Please design the outer case, top and two sides, of a benchtop vacuum oven. A technician must be able to lift it straight up with gauge and valves still in place. Datum: centreline (x), cabinet front (y), underside (z).

- In front, a bezel of 1.2 mm steel continues its outline. The bezel is 330 wide and 362 high, with 16 mm top corners, and ends at y 16.
- Inside stand the base and back panel, both 327 wide. Their 3.2 mm screw holes are at y 60, 185, 310, z 18 and at y 391, z 80 and 300. The back is at y 400.
- Through the top, centred on y 285, rise a gauge 93 wide (y 266 to 296) and two valves reaching x ±106 with levers up.
- A two-piece collar, 236 x 72, closes round them. Its 2.9 mm tapping screws are at x ±100, y 255 and 315.
- Insulation inside is 305 wide and reaches z 342.

The case stays cool and carries bezel, back panel and collar. Quantity: 600 a year.

Lifting off over the plumbing decides this part. The top has one hatch, 222 x 46 mm, centred on the fittings. It clears the raised valve levers by 5 mm at each end and the gauge's face by 4 mm. The collar then overlaps the hatch by 7 mm at the ends and 13 mm front and back.

I make the case as one U of 1.2 mm DC01, laser cut and bent, so that top and sides have no seam and the front edge butts against a bezel of equal thickness for welding. The top bends have the bezel's 16 mm outside radius. Powder coat covers the weld after dressing.

Inside width is 327.6 mm, which gives 0.3 mm each side over base and back panel, and an 11 mm air gap beside the insulation. Five 4.8 mm holes in each side pass 4.2 mm tapping screws. The collar's screws cut their own threads in 2.2 mm holes. The case weighs about 1,040 x 384 x 1.2 x 7.85e-6 = 3.8 kg before the hatch is cut, an easy lift.

The part in CadQuery (millimetres):

```python
"""Housing."""

import cadquery as cq

WIDTH = 330
DEPTH = 400
HEIGHT = 362
CORNER_R = 16
BEZEL_D = 16
SHEET = 1.2
BASE_SCREWS = [(y, 18) for y in (60, 185, 310)]  # depth and height on each side
BACK_SCREWS = [(DEPTH - 9, z) for z in (80, 300)]
PORT_Y = 285
HATCH = (222, 46)  # the case lifts off over gauge and cocks
COLLAR_SCREWS = [(x, 30) for x in (-100, 100)]


def block(width, height, radius):
    """Block as deep as the housing, with its two upper long edges rounded."""
    return (
        cq.Workplane("XY", origin=(0, BEZEL_D, 0))
        .box(width, DEPTH - BEZEL_D, height, centered=(True, False, False))
        .edges("|Y and >Z")
        .fillet(radius)
    )


housing = block(WIDTH, HEIGHT, CORNER_R).cut(
    block(WIDTH - 2 * SHEET, HEIGHT - SHEET, CORNER_R - SHEET)
)

top = cq.Workplane("XY", origin=(0, PORT_Y, HEIGHT))
hatch = top.rect(*HATCH).extrude(-SHEET).edges("|Z").fillet(6)
collar_holes = (
    top.pushPoints(COLLAR_SCREWS + [(x, -y) for x, y in COLLAR_SCREWS])
    .circle(1.1)
    .extrude(-SHEET)
)
side_holes = (
    cq.Workplane("YZ")
    .pushPoints(BASE_SCREWS + BACK_SCREWS)
    .circle(2.4)
    .extrude(WIDTH, both=True)
)

result = housing.cut(hatch).cut(collar_holes).cut(side_holes)
```
